- Fills the opening between the two wheels of a track, seen from the side, so that leaves and fingers stay out.
- Datum: plane of the wheels' outer faces, midway between the axles, at axle height.
- Wheel covers: radius 74.5, centred 93.5 to each side, turning.
- Track: straight runs with their inner faces 75 above and below; teeth reach in to 70, with outer faces 0.5 inboard of the datum. It moves constantly.
- Hull wall: 32 inboard, 3.3 to 3.9 thick, with two windows 12.6 wide, which reach from 29.5 to 32.45 above and below the datum.
- No other fixing points. It comes off only for repairs, with the hull open from above.
- Sun, chlorine, knocks from pool walls.
- 40,000 a year.

The outline follows what moves around it. The ends are hollowed to radius 76.5, 2 mm clear of the wheel covers, and top and bottom lie at 74.3, 0.7 mm inside the track. That leaves a waist 34 mm wide. The inner face sits 0.2 mm outboard of the datum and so 0.7 mm from the track's teeth.

The tips keep small fingers out too. They end 65 mm from the middle, and past each of them a rod of at most 5.0 mm passes between wheel cover and track, just where the track runs in onto the wheel. Tips of 60 mm would let 6.6 mm through, and a small child's finger, for which the usual probe is 5.6 mm, would be nipped there.

The hull is 32 mm away, so two legs reach across between the runs. They are 22 mm wide and 3 mm thick at the root, and end in barbs that catch some 0.85 mm behind the windows' edges. Over such a length that bend strains the plastic by only about 0.3%. The catches are square, so knocks don't pull them out; for a repair they are pressed back from inside the hull.

ASA takes the sun. The plate is domed 7.5 mm and hollow behind, which stiffens it against knocks and keeps most of its face to 3 mm. The hollow ends 72.3 mm above and below the middle, which leaves walls of 2 mm along top and bottom; at 73.6 mm they would be only 0.7 mm thick, too thin for knocks. The hollow can't follow the narrow tips, which under the full dome would be solid, some 6 mm thick, and would sink. So the dome slopes down to them, and from 52 mm outward they are flat and 2.5 mm thick. They are thinned from the front, so that their backs stay beside the wheel covers' edges and keep the gaps small. The legs are as thick as the face and will draw faint sinks in it, which a textured surface hides. Plate, legs and barbs come as one moulding; slides form the barbs' notches.

The part in FreeCAD (millimetres):

```python
"""Side plate. It fills the waist between the wheel covers; two clips hold it to the hull.

Y points up and Z outward; Z = 0 is the plate's inner face, 0.2 outboard of the datum.
"""

import math
import FreeCAD as App
import Part
from FreeCAD import Vector

AXLE_Y, AXLE_Z = 93.5, 84
WHEEL_X = 153
WHEEL_W = 30
PLATE_R, PLATE_Z, PLATE_H = 76.5, 74.3, 7.5
CLIP_Z, CLIP_W = 32, 12
HULL_X = 151
SIDE_WALL = 3.2
SPLIT_Z = 128
SIDES = (-1, 1)


def lean(height, draft):
    return abs(height) * math.tan(math.radians(draft))


def frame(x0, x1, y0, y1, z):
    """A level rectangle."""
    return Part.makePolygon([Vector(x0, y0, z), Vector(x1, y0, z), Vector(x1, y1, z), Vector(x0, y1, z), Vector(x0, y0, z)])


def pad(x0, x1, y0, y1, z0, z1, draft):
    """A rib, pad or pocket, of the given outline at z0, that narrows toward z1."""
    e, (x0, x1), (y0, y1) = lean(z1 - z0, draft), sorted((x0, x1)), sorted((y0, y1))
    return Part.makeLoft([frame(x0, x1, y0, y1, z0), frame(x0 + e, x1 - e, y0 + e, y1 - e, z1)], True, True)


def across(points, x0, x1):
    """A side profile (y, z), drawn out from x0 to x1."""
    corners = [Vector(x0, y, z) for y, z in points]
    return Part.Face(Part.makePolygon(corners + corners[:1])).extrude(Vector(x1 - x0, 0, 0))


def tapered(*outlines):
    """A solid through outlines."""
    return Part.makeLoft(list(outlines), True, True)


def hull_inside(z):
    """Half the inner width at height z."""
    return HULL_X - SIDE_WALL + math.copysign(lean(z - SPLIT_Z, 0.55), z - SPLIT_Z)


def plate_outline(z, inset, tip, edge=None):
    """The outline at z, `inset` inside the hollowed ends and `edge` inside top and bottom (a third of the inset, if not given)."""
    r, top = PLATE_R + inset, PLATE_Z - (inset / 3 if edge is None else edge)
    end = math.sqrt(r * r - (AXLE_Y - tip) ** 2)
    a, b, c, d = Vector(-tip, -top, z), Vector(tip, -top, z), Vector(tip, -end, z), Vector(tip, end, z)
    e, f, g, h = Vector(tip, top, z), Vector(-tip, top, z), Vector(-tip, end, z), Vector(-tip, -end, z)
    curves = [
        Part.LineSegment(a, b),
        Part.LineSegment(b, c),
        Part.Arc(c, Vector(AXLE_Y - r, 0, z), d),
        Part.LineSegment(d, e),
        Part.LineSegment(e, f),
        Part.LineSegment(f, g),
        Part.Arc(g, Vector(r - AXLE_Y, 0, z), h),
        Part.LineSegment(h, a),
    ]
    return Part.Wire([curve.toShape() for curve in curves])


reach = WHEEL_X + WHEEL_W + 0.2 - HULL_X
plate = tapered(plate_outline(0, 0, 65), plate_outline(3.5, 0.2, 64.8), plate_outline(PLATE_H, 6, 42))  # no gap past the tips passes a 5.6 probe
plate = plate.cut([pad(s * 52, s * 70, -80, 80, 2.5, PLATE_H + 0.5, draft=-60) for s in SIDES])  # the dome slopes down to flat tips, 2.5 thick
plate = plate.cut(tapered(plate_outline(-0.1, 2.1, 49, 2), plate_outline(2.2, 2.3, 48.5, 2.1), plate_outline(PLATE_H - 3, 7, 42, 2.8)))  # the hollow leaves walls of 2
for k in SIDES:
    y, catch = k * CLIP_Z, -reach - (HULL_X - hull_inside(AXLE_Z + k * CLIP_Z)) - 0.2
    plate = plate.fuse(pad(-11, 11, y - 1.5, y + 1.5, PLATE_H - 2, -reach, draft=0.55))
    plate = plate.fuse(across([(y - k * 1.1, -reach + 0.1), (y + k * 0.4, -reach + 0.1), (y + k * 0.4, catch), (y + k * 1.3, catch), (y + k * 1.25, catch - 1), (y, catch - 4), (y - k * 1, catch - 4)], -CLIP_W / 2, CLIP_W / 2))

result = plate
Part.show(result)
```
